A drafting table stand rests on two of these, one under each side. Heights are from the floor; lengths are from the middle of the foot.

- A post, 75 mm wide and 18 mm thick, stands against the inner face from 35 mm up. It has holes for 4 x 32 mm countersunk wood screws at the middle, 82.5 mm up, and 21 mm to each side at 52.5 and 112.5 mm. It also has sockets for 8 x 25 mm dowels, 13 mm deep, at the middle, 50.5 and 114.5 mm up.
- Two cross rails sit on top, centred 194 mm in front and behind, 93 mm up, falling outwards at 18 degrees. Their seats are 18 mm wide. A 4.5 x 40 mm screw passes through 10 mm of each rail.
- A sliding upright comes down to 146 mm above the middle.
- Each foot carries at least 30 N at its middle. It must not tip when 50 N presses down 394 mm in front or behind.
- Heated rooms; 6,000 a year.

Tipping sets the length. At 640 mm, with rounded corners, the foot bears on the floor out to 317 mm. The 50 N then overturns with 50 x 77 mm = 3.9 N m, and the 30 N holds it down with 9.5 N m.

I take 18 mm beech, which fills the rails' seats, with the grain along the foot. The top is 130 mm high over the middle 160 mm, which covers the post's joint and stays 16 mm below the upright. From there it falls at 18 degrees through both rail seats to 52 mm at the ends.

The screw pilots are 2.8 mm across and 15 mm deep, leaving 3 mm of wood at the outer face. The dowel holes are 13 mm deep. The rail pilots go in square to the slope, 31 mm deep.

The outline is routed from a planed board, with 2 mm rounded edges. It is symmetrical end to end, so the same foot turns round to serve the other side.

The model, in OpenSCAD:

```openscad
// Foot. Lies flat: x along the foot, y up, its inner face on z = 0.

$fn = 96;
eps = 0.01;

BOARD = 18; // thickness of feet, posts and uprights
EASE = 2; // radius on the long edges of the wood
FOOT_L = 640;
FOOT_H = 130;
FOOT_FLAT = 160;
FOOT_CORNER = 3;
SLOPE = 18;
TOE_H = FOOT_H - (FOOT_L - FOOT_FLAT) / 2 * tan(SLOPE);
FOOT_OUTLINE = [
    [-FOOT_L / 2, 0],
    [-FOOT_L / 2, TOE_H],
    [-FOOT_FLAT / 2, FOOT_H],
    [FOOT_FLAT / 2, FOOT_H],
    [FOOT_L / 2, TOE_H],
    [FOOT_L / 2, 0]
];
POST_BOTTOM = 35;
LAP_Z = (POST_BOTTOM + FOOT_H) / 2;
LAP_PITCH_Y = 42;
LAP_PITCH_Z = 60;
LAP_SCREWS = concat(
    [[0, LAP_Z]],
    [for (i = [-1, 1], k = [-1, 1]) [i * LAP_PITCH_Y / 2, LAP_Z + k * LAP_PITCH_Z / 2]]
);
// two dowels, glued in the foot and dry in the post, take the lap's shear and moment without play
DOWEL_PITCH = 64;
DOWEL_DEPTH = 13;
LAP_DOWELS = [for (k = [-1, 1]) [0, LAP_Z + k * DOWEL_PITCH / 2]];
RAIL_T = 16;
REBATE = 6;
TONGUE = RAIL_T - REBATE;
FOOT_RAIL_Y = 194;
FOOT_RAIL_Z = FOOT_H - (FOOT_RAIL_Y - FOOT_FLAT / 2) * tan(SLOPE);
// countersunk wood screws: diameter, length
POST_SCREW = [4, 32];
RAIL_SCREW = [4.5, 40];
POST_PILOT = 2.8;
RAIL_PILOT = 3.2;
PILOT_EXTRA = 1;
DOWEL_D = 8;

function pilot_depth(screw, through) = screw[1] - through + PILOT_EXTRA;

// The board with rounded corners and eased edges on both faces.
module blank() {
    hull()
        for (i = [0 : $fn / 4]) {
            a = i * 360 / $fn;
            z = EASE * (1 - sin(a));
            inset = EASE * (1 - cos(a));
            translate([0, 0, z])
                linear_extrude(BOARD - 2 * z)
                    offset(r = FOOT_CORNER - inset)
                        offset(delta = -FOOT_CORNER)
                            polygon(FOOT_OUTLINE);
        }
}

// Blind holes drilled into the inner face.
module face_holes(points, d, depth) {
    for (p = points)
        translate([p[0], p[1], -eps])
            cylinder(d = d, h = depth + eps);
}

// Pilot holes drilled square into the two slopes.
module rail_pilots() {
    depth = pilot_depth(RAIL_SCREW, TONGUE);
    for (end = [-1, 1])
        translate([end * FOOT_RAIL_Y, FOOT_RAIL_Z, BOARD / 2])
            rotate([-90, 0, -end * SLOPE])
                translate([0, 0, -depth])
                    cylinder(d = RAIL_PILOT, h = depth + eps);
}

module foot() {
    difference() {
        blank();
        face_holes(LAP_SCREWS, POST_PILOT, pilot_depth(POST_SCREW, BOARD));
        face_holes(LAP_DOWELS, DOWEL_D, DOWEL_DEPTH);
        rail_pilots();
    }
}

foot();
```
